Needed: a cover that keeps chips and stray light off a sensor board on a stage's flank. Measure outward from the flank, along from mid travel, and up from the stage's foot.

It fixes to a bar 44 mm long, z 3 to 10, whose outer face is 13.5 mm out, with M2 threads at ±18 mm, z 6.5. Inside are the board and a lead that loops up to z 25. A flag on the moving table reaches in from above the sensors. Its blade sweeps ±19 mm, and its fixing strip with screw heads, 2.1 mm thick on the flank, runs out past both ends of the cover. The table's face is at z 30, and fixtures may overhang it.

The lead, 1.6 mm thick with its plug already on, leaves at one end, 8 mm out at z 14.5, through a grommet made for a 3.5 mm hole in 1 mm sheet. Some stages need it at the other end. Thirty a year.

Thirty light covers a year suit laser-cut sheet with three bends, and 1 mm sheet is what the grommet asks for. 5052 takes a tight bend without cracking.

The outer wall is 48 x 24 mm, with both ends and the roof folded toward the stage. The length leaves 4 mm beyond the blade's sweep. The top is at z 27, above the lead and 3 mm below the table's face.

The folded walls stop 3 mm from the flank, so the flag's strip and screw heads pass with 0.9 mm to spare. The roof stops short of the ends, which keeps its bend out of theirs.

A plug would not go through a 3.5 mm hole, so a 2.7 mm slot runs from the hole to the free edge. The grommet is put on the lead and snaps in sideways. Both ends have the slot, and one cover serves every stage. The underside is left to the bar.

The part in FreeCAD (millimetres):

```python
"""Sensor cover. The outer wall lies on z = 0, with its lower edge on y = 0."""

import math

import FreeCAD as App
import Part
from FreeCAD import Vector

CLEARANCE = {1.6: 1.8, 2: 2.4, 2.5: 2.9, 3: 3.4, 4: 4.5, 6: 6.6, 8: 9}
STAGE_W = 60
COVER_L, COVER_H, COVER_OUT, COVER_DEPTH, COVER_Z, COVER_T = 48, 24, 14.5, 11.5, 3, 1
COVER_SCREW_PITCH = 36
NOTCH_Z, NOTCH_Y, NOTCH_D, NOTCH_W = 14.5, 38, 3.5, 2.7  # the lead leaves above the board
COVER_Y = STAGE_W / 2 + COVER_OUT
BAR_H = 7


def bent_strip(outer, inner, at_bend, thickness):
    """A bent sheet between two blocks, with an inside radius of one thickness."""
    outer = outer.makeFillet(2 * thickness, [e for e in outer.Edges if at_bend(e.CenterOfMass)])
    inner = inner.makeFillet(thickness, [e for e in inner.Edges if at_bend(e.CenterOfMass)])
    return outer.cut(inner)


bend = 2 * COVER_T
wall_w, roof_l = COVER_H - bend, COVER_L - 2 * bend

walls = bent_strip(
    Part.makeBox(COVER_L, wall_w, COVER_DEPTH, Vector(-COVER_L / 2, 0, 0)),
    Part.makeBox(COVER_L - 2 * COVER_T, wall_w, COVER_DEPTH - COVER_T,
                 Vector(-COVER_L / 2 + COVER_T, 0, COVER_T)),
    lambda c: abs(c.x) > COVER_L / 2 - bend and c.z < bend,
    COVER_T,
)
roof = bent_strip(
    Part.makeBox(roof_l, COVER_H / 2, COVER_DEPTH, Vector(-roof_l / 2, COVER_H / 2, 0)),
    Part.makeBox(roof_l, COVER_H / 2 - COVER_T, COVER_DEPTH - COVER_T,
                 Vector(-roof_l / 2, COVER_H / 2, COVER_T)),
    lambda c: c.y > COVER_H - bend and c.z < bend,
    COVER_T,
)
cover = walls.fuse(roof).removeSplitter()

# the lead's grommet snaps into either end
y, z = NOTCH_Z - COVER_Z, COVER_Y - NOTCH_Y
neck = z + math.sqrt((NOTCH_D / 2) ** 2 - (NOTCH_W / 2) ** 2)
left, right = y - NOTCH_W / 2, y + NOTCH_W / 2
arc = Part.Arc(Vector(-COVER_L, left, neck), Vector(-COVER_L, y, z - NOTCH_D / 2), Vector(-COVER_L, right, neck))
sides = Part.makePolygon([
    Vector(-COVER_L, right, neck),
    Vector(-COVER_L, right, z + COVER_DEPTH),
    Vector(-COVER_L, left, z + COVER_DEPTH),
    Vector(-COVER_L, left, neck),
])
notch = Part.Face(Part.Wire([arc.toShape()] + sides.Edges)).extrude(Vector(2 * COVER_L, 0, 0))
cover = cover.cut(notch)

for x in (-COVER_SCREW_PITCH / 2, COVER_SCREW_PITCH / 2):
    cover = cover.cut(Part.makeCylinder(CLEARANCE[2] / 2, 3 * COVER_T, Vector(x, BAR_H / 2, -COVER_T)))

result = cover.removeSplitter()
Part.show(result)
```
